- Job: protects the front lower corner of a model loader's bucket and widens its cut to the width of the tracks.
- Datum: the front edge of the bucket floor's underside; x forward, z up. The floor falls away to the rear at 11 degrees.
- Bucket side: steel sheet, outer face 73 mm from the machine's centreline. Its front edge runs from (0, 0) to (-0.6, 2.9), and its top edge from there to (-15.8, 5.7).
- Tracks: their outer edges are 74 mm from the centreline.
- Nothing may hang below the floor, or it will plough when the bucket lies flat.
- Load: 108 N, the full push of both tracks, on one corner.
- Environment: constant scraping in sand. The workshop renews the part itself, with hand tools, a small press and a torch.
- Number: 600 a year.

Sand wears this corner first, so the part is a small plate of 420 stainless, laser-cut and then hardened. It is 1 mm thick, which brings the cut exactly to the tracks' 74 mm.

The shape is a four-sided blade. Its point stands about 1.2 mm ahead of the floor's front edge, and its upper corner stands about 5 mm above the side's top edge, where the spoil slides past. The lower edge runs about 0.2 mm above the floor's underside, past the side's front corner. If it started 0.7 mm above the underside and climbed at 18 degrees, to a point level with the side's front edge, it would leave the lowest 2.2 mm of that 2.9 mm edge bare, and with it the very corner that the part should protect. The point has a 1 mm radius and the upper corner 2 mm.

Soft solder holds it, because its low heat leaves the steel hard and lets a worn cutter come off easily. The overlap is about 64 mm², so the full push gives 108 / 64 = 1.7 N/mm² in the joint.

CAD program (FreeCAD, mm):

```python
"""Side cutter. The brief's datum lies at x = 264.25, z = 18.32; y = 0 is the middle of the plate's thickness."""

import FreeCAD as App
import Part
from FreeCAD import Vector

CUTTER_T = 1


def outline(points, y):
    """Face through (x, z) points, parallel to the XZ plane."""
    corners = [Vector(x, y, z) for x, z in points]
    return Part.Face(Part.makePolygon(corners + corners[:1]))


def round_corner(shape, x, z, radius):
    """Fillet the edge that runs through the thickness at (x, z)."""
    edges = [e for e in shape.Edges if e.CenterOfMass.distanceToPoint(Vector(x, 0, z)) < 1e-4]
    return shape.makeFillet(radius, edges)


cutter = outline([(249, 23), (254, 16.5), (266.2, 18.9), (260, 27.5)], -CUTTER_T / 2).extrude(Vector(0, CUTTER_T, 0))  # the lower edge runs 0.2 above the floor's underside, past the corner
cutter = round_corner(cutter, 266.2, 18.9, 1)
cutter = round_corner(cutter, 260, 27.5, 2)

result = cutter
Part.show(result)
```
